The upper half of a Cardan joint, which takes a gearbox's torque to a shaft below. Origin at the joint's centre; z points up the drive axis and the joint's pin lies along x.

- Two ball bearings, 10 × 22 × 6, at z 28 to 34 and 42 to 48; shoulder for the inner ring 13 across.
- Clamp coupling with a bore of 10, from z 51 to 66.
- Fixed housing, 30 across, from z 28 upward.
- Two drawn needle cups, 12 outside and 8 long, lie at x 10 to 18 on either side. A tight seat is all that holds them.
- The space between x −10 and 10 belongs to the cross.
- The lower yoke is 36 across, with ends rounded to 8, and bends up to 48°.
- Torque 9 N m; 570 N on each cup; a bending couple of 10 N m on the shank.
- Above open goods. 200 a year.

Shank and fork are one piece, so no joint can work loose. Stainless 303 machines well and won't rust above goods. The blank is turned on a centre to keep both bearing seats true; then the ears are milled and their seats reamed in line.

The 10 mm shank sees 32 × 10,000/(π × 10³) = 102 MPa in bending and 46 MPa in torsion. It ends at z 66, the full depth of the coupling.

The ears stand 20 apart and 36 across, so each holds the whole 8 mm cup. Their seats are 11.97 for the press fit. The body is 35 across but flares to 39 round the cups; at 35 they would stand out of the ears. At the root an ear sees 570 × 20/(6.5 × 16²/6) = 41 MPa.

The lower yoke's corners reach √(18² + 8²) = 19.7 from the centre, so the solid base starts at z 20. The ears' inner edges are chamfered by 1.

The part in build123d (millimetres):

```python
"""Drive yoke."""

from collections import namedtuple
from build123d import *

Bearing = namedtuple("Bearing", "bore outside width inner_shoulder outer_shoulder seat")
B6900 = Bearing(10, 22, 6, 13, 20, 21.99)
LEAD = 0.5
PLATE_Z, PLATE_T = 90, 20
LANTERN_L = 82
EAR_R = 8
EAR_GAP = 20
EAR_L = 20
EAR_LEAD = 0.3
EAR_EDGE = 1
YOKE_D = 35
YOKE_BASE = 26
YOKE_HEAD_D, YOKE_FLARE = 39, (10, 2)  # the yoke widens only round its cups: the flare runs from z 10 down to z 2
CROSS_BEARING = 12
CROSS_BEARING_L = 8
EAR_OUT = EAR_GAP + 2 * CROSS_BEARING_L
EAR_BORE = CROSS_BEARING - 0.03  # R6, as the ears are thin-walled: the seat sizes the drawn cup and holds it
DRIVE_SHANK = 38
X = Vector(1, 0, 0)
UP, DOWN = (Align.CENTER, Align.CENTER, Align.MIN), (Align.CENTER, Align.CENTER, Align.MAX)
CUT = Mode.SUBTRACT
ArcTo = namedtuple("ArcTo", "r z radius")


def at(point, way, x=None):
    """A place whose z points along way."""
    return Location(Plane(Vector(point), x_dir=x, z_dir=way))


def each(frames, places):
    return [frame * place for frame in frames for place in places]


def outline(points):
    """Half section of a turned piece, clockwise: (r, z), (r, z, chamfer) or ArcTo(r, z, radius)."""
    path = []
    for before, point, after in zip(points[-1:] + points[:-1], points, points[1:] + points[:1]):
        if len(point) == 3 and not isinstance(point, ArcTo):
            corner = Vector(point[:2])
            path += [tuple(corner + (Vector(other[:2]) - corner).normalized() * point[2])[:2] for other in (before, after)]
        else:
            path.append(point)
    return list(zip(path, path[1:] + path[:1]))


def section(points):
    with BuildSketch(Plane.XZ) as sketch:
        with BuildLine():
            for a, b in outline(points):
                RadiusArc(a[:2], b[:2], b.radius) if isinstance(b, ArcTo) else Line(a[:2], b[:2])
        make_face()
    return sketch.sketch


def hole(d, depth, above=0):
    with Locations((0, 0, above)):
        Cylinder(d / 2, depth + above, align=DOWN, mode=CUT)


def seat(d, depth, lead=LEAD):
    """A bore with a lead-in."""
    hole(d, depth)
    Cone(d / 2, d / 2 + lead, lead, align=DOWN, mode=CUT)


HALVES = [Rot(0, 0, 180 * k) for k in range(2)]
EAR_MOUTHS = each(HALVES, [at((EAR_OUT / 2, 0, 0), X)])


def ears():
    """The two ears of a Cardan yoke: the origin is the joint's centre, the pin lies along x. Their chamfers let them pass the other yoke's ears."""
    with BuildPart() as part:
        with BuildSketch(Plane.YZ):
            Circle(EAR_R)
            Rectangle(2 * EAR_R, EAR_L, align=(Align.CENTER, Align.MIN))
        extrude(amount=EAR_OUT / 2, both=True)
        with BuildSketch() as gap:
            Rectangle(EAR_GAP, 2 * EAR_R)
            with Locations(each(HALVES, [Pos(0, EAR_R)])):
                Trapezoid(EAR_GAP + 2 * EAR_EDGE, EAR_EDGE, 45, rotation=180, align=(Align.CENTER, Align.MIN))
        extrude(gap.sketch, EAR_L, both=True, mode=CUT)
        with Locations(EAR_MOUTHS):
            seat(EAR_BORE, EAR_OUT / 2, EAR_LEAD)
    return part.part


DRIVE_SHOULDER = PLATE_Z + PLATE_T - LANTERN_L
SHANK_R, SHOULDER_RING = B6900.bore / 2, B6900.inner_shoulder / 2
YOKE_HEAD = [(YOKE_D / 2, YOKE_FLARE[0]), (YOKE_HEAD_D / 2, YOKE_FLARE[1]), (YOKE_HEAD_D / 2, -EAR_R), (0, -EAR_R)]
DRIVE_YOKE = [(0, DRIVE_SHOULDER + DRIVE_SHANK), (SHANK_R, DRIVE_SHOULDER + DRIVE_SHANK, LEAD), (SHANK_R, DRIVE_SHOULDER),
              (SHOULDER_RING, DRIVE_SHOULDER), (SHOULDER_RING, YOKE_BASE), (YOKE_D / 2, YOKE_BASE, 1), *YOKE_HEAD]
profile = DRIVE_YOKE

with BuildPart() as part:
    add(ears())
    with Locations((0, 0, EAR_L)):
        Cylinder(YOKE_HEAD_D / 2, profile[0][1], align=UP)
    revolve(section(profile), Axis.Z, mode=Mode.INTERSECT)

result = part.part
```
